Please design the small driving gear for a brushed motor in a quadcopter rotor drive. Heights are from the motor's mounting face. The shaft is plain, 2 mm in diameter and 9.5 mm long; a 6 mm boss surrounds it up to 1.6 mm.

The mating plastic gear has 62 teeth of module 0.5, 20 degrees, with a profile shift of -0.4. Its teeth span 2.3 to 5.3 mm, and its axis is 18.25 mm away. We need a reduction of 5.64. The motor is fitted and removed through a 7.3 mm hole with this gear already on its shaft.

The motor gives up to 12 mN m and turns at up to 42,000 rpm unloaded, one way only. It gets warm, and there is no lubrication service. Quantity: 80,000 a year.

A ratio of 5.64 against 62 teeth means 11 teeth. Cut plainly, so few teeth would be undercut; 20 degree teeth need a shift of at least (17 - 11)/17 = 0.35. I use +0.4, which also balances the wheel's -0.4 and keeps the 18.25 mm centres. The tips are then 6.9 mm across and pass the 7.3 mm hole.

At 12 mN m the teeth carry 12/2.75 = 4.4 N. Free-cutting brass takes that, conducts heat and runs well against plastic. The blank is turned and drilled, its bore sized with a reamer, and the teeth are hobbed on that bore so that they run true.

The shaft has no flat, so the bore is 1.98 mm for a press fit, chamfered at both ends. A width of 4.2 mm covers the wheel's 3 mm with some to spare at each end, and lengthens the grip on the shaft.

The part in CadQuery (millimetres):

```python
"""Pinion; z = 0 is its lower end, 1.9 mm above the motor's mounting face."""

from math import acos, cos, pi, radians, sin, tan
import cadquery as cq

MODULE = 0.5
PINION_TEETH = 11
SHIFT = 0.4
PINION_BACKLASH = 0.05
PINION_W = 4.2
PINION_BORE = 1.98


def gear_outline(teeth, shift, backlash):
    """Involute teeth of 20 degrees, the first on +x."""
    pitch_r, pressure = MODULE * teeth / 2, radians(20)
    base, tip, root = pitch_r * cos(pressure), pitch_r + MODULE * (1 + shift), pitch_r - MODULE * (1.25 - shift)
    thickness = MODULE * (pi / 2 + 2 * shift * tan(pressure)) - backlash

    def flank(r, tooth, side):
        roll = acos(min(base / r, 1))
        angle = 2 * pi * tooth / teeth + side * (thickness / (2 * pitch_r) + tan(pressure) - pressure - tan(roll) + roll)
        return r * cos(angle), r * sin(angle)

    start = max(base, root)
    middle = (start + tip) / 2
    outline = cq.Workplane("XY").moveTo(*flank(start, 0, -1))
    for k in range(teeth):
        outline = (
            outline.threePointArc(flank(middle, k, -1), flank(tip, k, -1))
            .lineTo(*flank(tip, k, 1))
            .threePointArc(flank(middle, k, 1), flank(start, k, 1))
        )
        if start > root:
            outline = outline.lineTo(*flank(root, k, 1))
        outline = outline.lineTo(*flank(root, k + 1, -1))
        if start > root:
            outline = outline.lineTo(*flank(start, k + 1, -1))
    return outline.close()


result = (
    gear_outline(PINION_TEETH, SHIFT, PINION_BACKLASH)
    .extrude(PINION_W)
    .cut(cq.Workplane("XY").circle(PINION_BORE / 2).extrude(PINION_W))
    .edges("%CIRCLE")
    .filter(lambda e: abs(e.radius() - PINION_BORE / 2) < 0.001)
    .chamfer(0.2)
)
```
